Design the removable cover over the circuit board on a toy robot's back.
- Datum: X from the middle, Y above the floor, Z forward; the rear is negative.
- It sits in a recess of the back shell, floor at Z -11.4, about 35 mm wide and 37 mm high (Y 55 to 92). The shell ends at Y 55, so the recess is open below; beneath it the pelvis has its rear at Z -9.2 in the middle, rounding forward to Z -8.4 at 15.5 mm to either side.
- The board is 1 mm thick, with its rear face at Z -15.6. At X -9.6, Y 77.3 a hole in it lies over a 4.2 mm post with a pilot for a 2 x 8 screw. The board needs clamping there.
- Micro USB socket: centre X 0, Y 71.7, 7.5 mm wide, mouth at Z -22.
- Switch knob: 7 x 4.3 mm, centre Y 83.8, sliding 2 mm along X and reaching Z -23.5. Its 13 x 6 mm base plate, rear face at Z -20.8, must stay captive.
- Charge lamp on the board at X 8.6, Y 77.3.
- Only a tool may open it. Falls of 0.8 m.
- 100,000 a year.

One screw has to hold both the cover and a corner of the board. A 6 mm tube inside the cover therefore comes down to Z -15.6 and presses the board onto its post. The screw head sits in a well on a 1.2 mm floor, and 5.8 mm of the screw enters the post. The recess keeps the cover from turning.

The USB socket sets the depth. With the outer face at Z -22.5 and a field 0.2 mm deep round the openings, the mouth lies only 0.3 mm below the surface, so a plug goes fully home.

The switch window is 10 x 5 mm: the 7 mm knob and its 2 mm travel fit, and the 13 mm plate can't come out. The lamp shines through a 1.5 mm hole.

I mould it in ABS with a 1.35 mm wall. The sides lean in from 34.6 mm at the base to 26.6 at the face, which gives ample draft, and the outer edge is rounded by 1.2 mm. The gate is on the lower edge.

A lip closes the cover at the bottom. The cover runs down to Y 52, 3 mm past the shell's edge, and a rim that ended at Z -11.4 there would stop 2.2 mm short of the pelvis: a fingernail would get behind the edge, and sand or a pin through a 1.6 mm slit to the board. So the rim below Y 54.8 runs further forward and follows the pelvis's curve: by 1.9 mm in the middle, to Z -9.5, and by 2.7 mm at the corners, to Z -8.7. This leaves 0.3 mm to the pelvis all along, and no more to the shell's edge; only finer sand still gets in. The lip tapers toward its edge and lies wholly in the front half of the mould, so the parting stays flat at Z -11.4.

The model, in CadQuery:

```python
"""Back panel."""

import math
import cadquery as cq

DRAFT = 0.75  # bosses and ribs
SHUT_DRAFT = 3  # windows and notches
FAR = 45  # beyond every shell
CLEAR_D = 2.3
WELL_D = 4.2
TUBE_D = 6.2
WELL_FLOOR = 1.2
BOARD_T = 1.0
PACK_BASE = [(0, 92), (15.6, 92, 3), (17.4, 60, 8), (14.6, 52, 4), (0, 52)]
PACK_FACE = [(0, 90.2), (13.4, 90.2, 2.4), (12, 61, 8), (11.2, 54, 2.6), (0, 54)]
DECK_Z, PACK_Z, PACK_WALL = -11.4, -22.5, 1.35
SWITCH_Y = 83.8
USB_Y = 71.7
LAMP_AT = (8.6, 77.3)
PANEL_SCREW = (-9.6, 77.3)
BOARD_Z = -14.6
LIP_TOP = 54.8  # 0.2 below the shell's edge
LIP_EDGE = [(5, -9.5), (10, -9.3), (13, -9.05), (16, -8.65)]  # x and Z, 0.3 behind the pelvis


def slope(degrees):
    return math.tan(math.radians(degrees))


def both_sides(half):
    """A symmetric outline from its right half."""
    return [p for p in half if p[0]] + [(-p[0], *p[1:]) for p in half[::-1] if p[0]]


def outline(points, z, grow=0.0):
    """A closed wire at height z through corners (x, y, radius), grown outward."""
    corners = [cq.Vector(p[0], p[1], 0) for p in points]
    turn = math.copysign(1, sum(a.cross(b).z for a, b in zip(corners, corners[1:] + corners[:1])))
    spans = []
    for i, p in enumerate(corners):
        a, b = (p - corners[i - 1]).normalized(), (corners[(i + 1) % len(corners)] - p).normalized()
        p = p + cq.Vector(a.y + b.y, -a.x - b.x, 0) * (turn * grow / (1 + a.dot(b)))
        if len(points[i]) < 3:
            spans.append([p])
            continue
        radius, half = max(points[i][2] + grow * turn * math.copysign(1, a.cross(b).z), 0.2), math.acos(a.dot(b)) / 2
        spans.append([
            p - a * (radius * math.tan(half)),
            p + (b - a).normalized() * (radius * (1 / math.cos(half) - 1)),
            p + b * (radius * math.tan(half)),
        ])
    wire = cq.Workplane("XY", origin=(0, 0, z)).moveTo(spans[0][0].x, spans[0][0].y)
    for span, following in zip(spans, spans[1:] + spans[:1]):
        if len(span) == 3:
            wire = wire.threePointArc(span[1], span[2])
        wire = wire.lineTo(following[0].x, following[0].y)
    return wire.close().val()


def prism(points, start, end, draft=DRAFT, grow=0.0):
    """An outline drawn from start to end along Z, widening by the draft."""
    return cq.Solid.makeLoft([outline(points, start, grow), outline(points, end, grow + abs(end - start) * slope(draft))], True)


def box(x0, x1, y0, y1, radius=None):
    return [(*p, radius) if radius else p for p in ((x0, y0), (x1, y0), (x1, y1), (x0, y1))]


def pin(at, d, start, end, draft=DRAFT):
    """A round boss or hole along Z, d across at its start, widening by the draft."""
    origin, direction, length = cq.Vector(*at, start), cq.Vector(0, 0, end - start), abs(end - start)
    if draft:
        return cq.Solid.makeCone(d / 2, d / 2 + length * slope(draft), length, origin, direction)
    return cq.Solid.makeCylinder(d / 2, length, origin, direction)


def pack(inset=0.0):
    wires = [outline(both_sides(PACK_BASE), DECK_Z, -inset), outline(both_sides(PACK_FACE), PACK_Z + inset, -inset)]
    return cq.Workplane(obj=cq.Solid.makeLoft(wires, True))


def back_panel_skin():
    return (
        pack()
        .faces("<Z").edges().fillet(1.2)
        .cut(prism(box(-6.2, 6.2, 66, 95, 1.5), PACK_Z + 0.2, PACK_Z - 1, SHUT_DRAFT))  # field of the switch and socket
    )


def back_panel_room():
    return pack(PACK_WALL).cut(pin(PANEL_SCREW, TUBE_D - 0.2, BOARD_Z - BOARD_T, -FAR))  # clamps the board


def back_panel_lip():
    """Below the shell's edge the rim runs on toward the pelvis and follows its curve."""
    base = both_sides(PACK_BASE)
    pelvis = cq.Workplane("XZ", origin=(0, 60, 0)).polyline(both_sides([*LIP_EDGE, (16, -7)])).close().extrude(10)
    return (
        cq.Workplane(obj=prism(base, DECK_Z, -8, -DRAFT))  # tapers forward, so that the parting stays flat
        .cut(prism(base, DECK_Z, -7, grow=-PACK_WALL))
        .cut(prism(box(-20, 20, LIP_TOP, 99), DECK_Z - 1, -7))  # room for the shell
        .cut(pelvis)  # room for the pelvis
    )


def back_panel_windows():
    inside, seat = PACK_Z + PACK_WALL + 0.3, BOARD_Z - BOARD_T
    switch = prism(box(-5, 5, SWITCH_Y - 2.5, SWITCH_Y + 2.5, 2.3), inside, -30, SHUT_DRAFT)
    socket = prism(box(-4.2, 4.2, USB_Y - 1.8, USB_Y + 1.8, 1.2), inside, -30, SHUT_DRAFT)
    well = pin(PANEL_SCREW, WELL_D, seat - WELL_FLOOR, -FAR)
    clearance = pin(PANEL_SCREW, CLEAR_D, seat, seat - WELL_FLOOR, 0)
    return [switch, socket, pin(LAMP_AT, 1.5, inside, -30), well, clearance]


panel = back_panel_skin().cut(back_panel_room()).union(back_panel_lip())
for window in back_panel_windows():
    panel = panel.cut(window)

result = panel
```
